- Core of a scrubbing roller on a pool robot. It joins two end hubs and carries a stretched rubber sleeve.
- Datum: the inner hub's flange; the outer hub's flange is 102 mm away.
- Hubs: ABS, with spigots of up to 43.9 mm and flanges of 47.6 mm. Each has one radial key, 3.8 mm in diameter, half sunk in the flange's face. Both keys must line up, so that the hubs' hexagons do.
- Sleeve: 47 mm bore when free. It has 2.5 mm drain holes at 30 and 71 mm from the datum, 7° and 21° to each side of a line that lies 90° from the keys. The first row is shifted round by 1.3° and the second by 4.7°, one way on right-hand rollers and the other way on left-hand ones.
- The roller must flood and drain through these.
- Torque 0.5 N m, 2.4 N m in a jam.
- Chlorinated water. 40,000 a year.

Nothing here changes along the length except holes, so the part is PVC pipe, sawn to 102 mm. It needs no mould, stands pool water and takes solvent cement, here a kind made to join PVC to ABS.

The pipe is 48 mm outside with a 2 mm wall. The 44 mm bore takes the hubs' spigots, and the sleeve stretches by 1 mm to grip the outside. That 2% presses its 3.5 mm of rubber on with about 0.012 N/mm² (at a modulus of 4 N/mm²), 180 N in all. Wet, at a friction of 0.3, this holds 1.3 N m: enough for work, but 1.1 N m short in a jam, when the sleeve could slip round and shut its drain holes. So it is also glued, with a 10 mm band of cyanoacrylate for rubber under each end; in a jam the glue then bears only 0.033 N/mm². It would grab while the sleeve slides, so it is run in with a thin nozzle under the lifted ends, once the sleeve's drain holes lie over the pipe's. The bands end 15 mm short of these.

A 4 mm hole drilled on each end edge leaves a half-round notch for the hub's key. One jig drills both in line, which sets the hexagons to each other. The keys locate, and cement shares the torque.

Four 9 mm holes, two at 30 mm and two at 71, lie 14° to each side of the drain line. This even spacing suits both hands of sleeve. At 30 mm each hole uncovers two of the sleeve's small ones almost fully; at 71 mm, where the shift is larger, it uncovers one fully and part of another.

CAD program (CadQuery, mm):

```python
"""Front tube."""

import cadquery as cq

TUBE_D = 48  # the sleeve is stretched onto this and glued under both ends
TUBE_WALL = 2
FRONT_BARREL = (12, 118)
HUB_FLANGE = 2
HUB_KEY_D = 4
FRONT_VENTS = (44, 85)  # the rows of holes by which the rollers flood and drain
TUBE_VENTS = {FRONT_BARREL: [(270 + a, z, 9) for z in FRONT_VENTS for a in (-14, 14)]}  # (angle, distance from the robot's middle, diameter); the barrels' ends are measured from there too


def tube_length(barrel):
    return barrel[1] - barrel[0] - 2 * HUB_FLANGE


def tube_holes(barrel):
    """(angle, height, diameter): a notch in each end for the hub's key, and the holes under those of the sleeve."""
    return [(0, z, HUB_KEY_D) for z in (0, tube_length(barrel))] + [(a, x - barrel[0] - HUB_FLANGE, d) for a, x, d in TUBE_VENTS[barrel]]


barrel = FRONT_BARREL

result = (
    cq.Workplane("XY")
    .circle(TUBE_D / 2)
    .circle(TUBE_D / 2 - TUBE_WALL)
    .extrude(tube_length(barrel))
)

for a, z, d in tube_holes(barrel):
    rod = (
        cq.Workplane("YZ", origin=(15, 0, z))
        .circle(d / 2)
        .extrude(TUBE_D - 15)
        .rotate((0, 0, 0), (0, 0, 1), a)
    )
    result = result.cut(rod)
```
